Needed: 60,000 a year of the lid that closes the electronics of a hand-sized quadcopter. It holds the power button and a decorative panel. Dry outdoor use, 0 to 40 °C.

Frame in mm: x aft from the front arm hinges, y right, z up from the belly.

- Body below: flat joint at z 42, from x -47.4 to 95, about 54.5 at the widest. The body's wall is about 1.2 thick there.
- Screws, 1.4 diameter, come up from the body at x -42, y ±19.7 (ending at z 36.8) and x 87, y ±13.5 (ending at z 43.1). The body's seats for them are at z 33.2 and 39.6.
- Button: 11 diameter at x 64, y 0, with a 13.2 flange whose top rests at z 46.4.
- Panel: 14.4 x 23.6, middle at x 42, underside at z 49.0, with two 1.9 pegs, 2.8 long, at y ±7.
- Main board below: top at z 41.7.

A shallow ABS moulding suits this lid: it parts at the flat joint, and everything inside draws downward. The wall is 1.2 mm under a domed crown that peaks at z 50.6, well over the board.

A lip 1.2 deep drops inside the body's edge and locates the cover sideways. The four screws arrive from below, so the outside stays free of heads. They form their threads in bosses that reach down to the body's seats; the pilot holes are 1.1 mm and 6.2 deep, longer than the screws reach.

The button runs in an 11.3 mm bore, 0.15 clear all round. A ring under the crown lengthens this guide down to z 46.4, where it stops the flange. The panel sits in a recess 0.8 larger on every side, which leaves an even groove. Under it the inside is stepped down as well, to keep the wall at 1.2.

CAD program (CadQuery, mm):

```python
"""Top cover."""

import math
import cadquery as cq

WALL = 1.2
DRAFT = 0.7
NOSE, CHIN, TAIL = -47.5, -9.2, 82.6
SEAM_FRONT, SEAM_REAR, SEAM_STEP = 30.0, 20.2, (18.0, 40.0)
TOP_SEAM = 42.0  # the top cover parts at the shoulder's crease
NOSE_PLAN = [(NOSE, 22.0, 6.5), (-27.0, 26.0, 60.0)]  # x, half width, corner radius
SIDE_PLAN = [(CHIN, 25.9), (18.0, 25.3), (40.0, 24.7), (76.0, 23.1), (78.0, 21.0), (78.2, 19.5), (TAIL, 19.2)]
HOOD_PLAN = [(20.0, 23.5), (46.0, 27.3, 15.0), (68.0, 26.9, 80.0), (82.0, 24.4, 20.0), (91.6, 19.2, 4.0), (95.0, 6.0, 40.0)]
CEILING = 38.4
TOP_ROWS = [(-49, 23.0, 42.6, 19.0, 42.9, 15.0, 43.1, 43.4), (-42, 24.5, 42.8, 20.5, 43.5, 16.0, 44.7, 45.2), (-32, 26.0, 43.0, 21.3, 44.4, 16.8, 46.5, 47.1),
            (-18, 27.0, 43.2, 21.5, 45.4, 17.3, 48.2, 48.9), (0, 26.6, 43.3, 21.0, 46.0, 17.3, 49.3, 50.0), (26, 26.0, 43.4, 21.0, 46.3, 17.5, 49.8, 50.6),
            (36, 26.8, 44.2, 23.2, 46.7, 19.8, 49.6, 50.6), (48, 28.2, 45.2, 25.8, 47.2, 22.8, 49.3, 50.5), (68, 27.8, 45.0, 25.5, 46.8, 22.6, 48.7, 49.8),
            (84, 25.6, 44.4, 23.4, 46.1, 20.5, 47.8, 48.8), (92, 22.0, 43.8, 19.8, 45.4, 17.0, 46.9, 47.7), (97, 17.5, 43.0, 15.5, 44.3, 13.0, 45.4, 46.0)]
DECK = 32.0  # underside of the body's deck; the seats of the front screws lie one wall above it
LIP, LIP_INSET = 1.2, 1.35
NOSE_SCREW, TAIL_SCREW = (-42.0, 19.7), (87.0, 13.5)
BUTTON_X = 64.0
BUTTON = 11.0
BUTTON_Z = (46.4, 50.0)
PANEL_X, PANEL, PANEL_Z, PANEL_PEGS = 42.0, (14.4, 23.6), (49.0, 50.4), 7.0
S14 = dict(pilot=1.1, boss=3.1)


def tan(degrees):
    return math.tan(math.radians(degrees))


def outline(corners, inset=0.0):
    """A closed outline through corners (u, v) or (u, v, radius), moved in by inset."""
    points = [cq.Vector(c[0], c[1]) for c in corners]
    turn = math.copysign(1, sum(a.cross(b).z for a, b in zip(points, points[1:] + points[:1])))
    ends = []
    for k, corner in enumerate(corners):
        a, b = (points[k] - points[k - 1]).normalized(), (points[(k + 1) % len(points)] - points[k]).normalized()
        tip = points[k] + cq.Vector(-a.y - b.y, a.x + b.x) * (turn * inset / (1 + a.dot(b)))
        if len(corner) < 3:
            ends.append((tip, None, tip))
            continue
        bend = math.atan2(a.cross(b).z, a.dot(b))
        r = max(corner[2] - inset * turn * math.copysign(1, bend), 0.25)
        reach = r * math.tan(abs(bend) / 2)
        ends.append((tip - a * reach, tip + (b - a).normalized() * (math.hypot(r, reach) - r), tip + b * reach))
    edges = []
    for (start, middle, end), following in zip(ends, ends[1:] + ends[:1]):
        if middle is not None:
            edges.append(cq.Edge.makeThreePointArc(start, middle, end))
        edges.append(cq.Edge.makeLine(end, following[0]))
    return cq.Wire.assembleEdges(edges)


def plan(half):
    """The right half of a plan, with its mirror image."""
    return [*half, *((x, -y, *r) for x, y, *r in reversed(half))]


def drafted(corners, start, end, inset=0.0, draft=DRAFT):
    """An upright prism that has its outline at start and narrows toward end."""
    wires = [outline(corners, inset).translate(cq.Vector(0, 0, start)),
             outline(corners, inset + abs(end - start) * tan(draft)).translate(cq.Vector(0, 0, end))]
    return cq.Workplane(obj=cq.Solid.makeLoft(wires, True))


def pin(x, y, start, end, d, draft=DRAFT):
    """A boss or core pin that is d across at its tip, which is end, and grows toward start."""
    base, way = cq.Vector(x, y, start), cq.Vector(0, 0, math.copysign(1, end - start))
    high = abs(end - start)
    return cq.Solid.makeCone(d / 2 + high * tan(draft), d / 2, high, base, way) if draft else cq.Solid.makeCylinder(d / 2, high, base, way)


def pair(*shapes):
    """Each shape of the right side, and its twin on the left."""
    return [twin for shape in shapes for twin in (shape, shape.mirror("XZ"))]


def even(rows, count):
    """Rows at even steps, on curves that pass through the given ones and never overshoot them."""
    steps = [math.hypot(b[0] - a[0], b[1] - a[1]) for a, b in zip(rows, rows[1:])]
    rates = [[(v - u) / h for u, v in zip(a, b)] for a, b, h in zip(rows, rows[1:], steps)]
    slopes = [rates[0], *([2 * p * q / (p + q) if p * q > 0 else 0 for p, q in zip(a, b)] for a, b in zip(rates, rates[1:])), rates[-1]]
    out = []
    for i in range(count):
        s, k = i * sum(steps) / (count - 1), 0
        while k < len(steps) - 1 and s > steps[k]:
            s, k = s - steps[k], k + 1
        t, h = s / steps[k], steps[k]
        out.append([(1 + 2 * t) * (1 - t) ** 2 * a + t * (1 - t) ** 2 * h * p + t * t * (3 - 2 * t) * b + t * t * (t - 1) * h * q
                    for a, b, p, q in zip(rows[k], rows[k + 1], slopes[k], slopes[k + 1])])
    return out


def along(rows, x):
    """The second column of rows at x, on straight lines between them."""
    a, b = next(((a, b) for a, b in zip(rows, rows[1:]) if x <= b[0]), rows[-2:])
    return a[1] + (b[1] - a[1]) * (max(min(x, b[0]), a[0]) - a[0]) / (b[0] - a[0])


SEAM = [(-70.0, SEAM_FRONT), (SEAM_STEP[0], SEAM_FRONT), (SEAM_STEP[1], SEAM_REAR), (120.0, SEAM_REAR)]


def body_plan(z):
    """The body's outline at a height: it narrows upward from SEAM, the body's own lower joint."""
    lean = lambda x: (z - along(SEAM, x)) * tan(DRAFT)
    return plan([(x + lean(x) * ((x == NOSE) - (x > 77)), half - lean(x), *r) for x, half, *r in NOSE_PLAN + SIDE_PLAN])


def shoulders(start, end, inset=0.0):
    """The outline at the top seam, narrowing from start to end."""
    body = drafted([c for c in body_plan(TOP_SEAM) if c[0] < 77], start, end, inset)
    return body.union(drafted(plan(HOOD_PLAN), start, end, inset))


def crown_section(row, inset):
    x, y0, z0, y1, z1, y2, z2, top = row
    half = [(y0, TOP_SEAM - 5), (y0, z0 - inset * 1.15), (y1 - inset * 0.3, z1 - inset * 1.15), (y2 - inset * 0.3, z2 - inset * 1.05)]
    points = [cq.Vector(x, y, z) for y, z in [*((-y, z) for y, z in reversed(half)), *half]]
    edges = [cq.Edge.makeLine(a, b) for a, b in zip(points, points[1:])]
    edges.append(cq.Edge.makeThreePointArc(points[-1], cq.Vector(x, 0, top - inset), points[0]))
    return cq.Wire.assembleEdges(edges)


def crown(inset=0.0):
    """The top surface, reaching past the body's outline."""
    return cq.Workplane(obj=cq.Solid.makeLoft([crown_section(row, inset) for row in even(TOP_ROWS, 20)], False))


def top_room(wall=WALL):
    return crown(wall).intersect(shoulders(TOP_SEAM - 3, 53, LIP_INSET + wall)).cut(panel_recess(wall))


def panel_recess(grow=0.0):
    gap = 0.8 + grow
    return (
        cq.Workplane("XY", origin=(PANEL_X, 0, PANEL_Z[0] - grow))
        .rect(PANEL[0] + 2 * gap, PANEL[1] + 2 * gap)
        .extrude(55 - PANEL_Z[0] + grow)
        .edges("|Z")
        .fillet(2.6 + gap)
    )


def button_bore():
    r = BUTTON / 2 + 0.15
    return (
        cq.Workplane("XZ", origin=(BUTTON_X, 0, 0))
        .polyline([(0, 44), (r, 44), (r, BUTTON_Z[1] - 0.8), (r + 1.6, BUTTON_Z[1] + 0.8), (0, BUTTON_Z[1] + 0.8)])
        .close()
        .revolve(360, (0, 0), (0, 1))
    )


bosses = [(*NOSE_SCREW, DECK + WALL, TOP_SEAM + 1.0), (*TAIL_SCREW, CEILING + WALL, 47.0)]
cover = (
    crown()
    .intersect(shoulders(TOP_SEAM, 53))
    .union(shoulders(TOP_SEAM, TOP_SEAM - LIP, LIP_INSET))
    .cut(top_room())
    .cut(panel_recess())
)

# Screw bosses, the button's guide and the sockets of the panel's pegs
for boss in [*pair(*(pin(x, y, head, foot, S14["boss"] - 0.2, 0.55) for x, y, foot, head in bosses),
                   pin(PANEL_X, PANEL_PEGS, PANEL_Z[0] - 0.5, PANEL_Z[0] - 2.8, 4.4, 0)),
             pin(BUTTON_X, 0, BUTTON_Z[1] - 0.8, BUTTON_Z[0], BUTTON + 2.8, 0)]:
    cover = cover.union(cq.Workplane(obj=boss))
for bore in pair(*(pin(x, y, foot, foot + 6.2, S14["pilot"], 0) for x, y, foot, head in bosses),
                 pin(PANEL_X, PANEL_PEGS, 44, PANEL_Z[0], 2.0, 0)):
    cover = cover.cut(cq.Workplane(obj=bore))

result = cover.cut(button_bore())
```
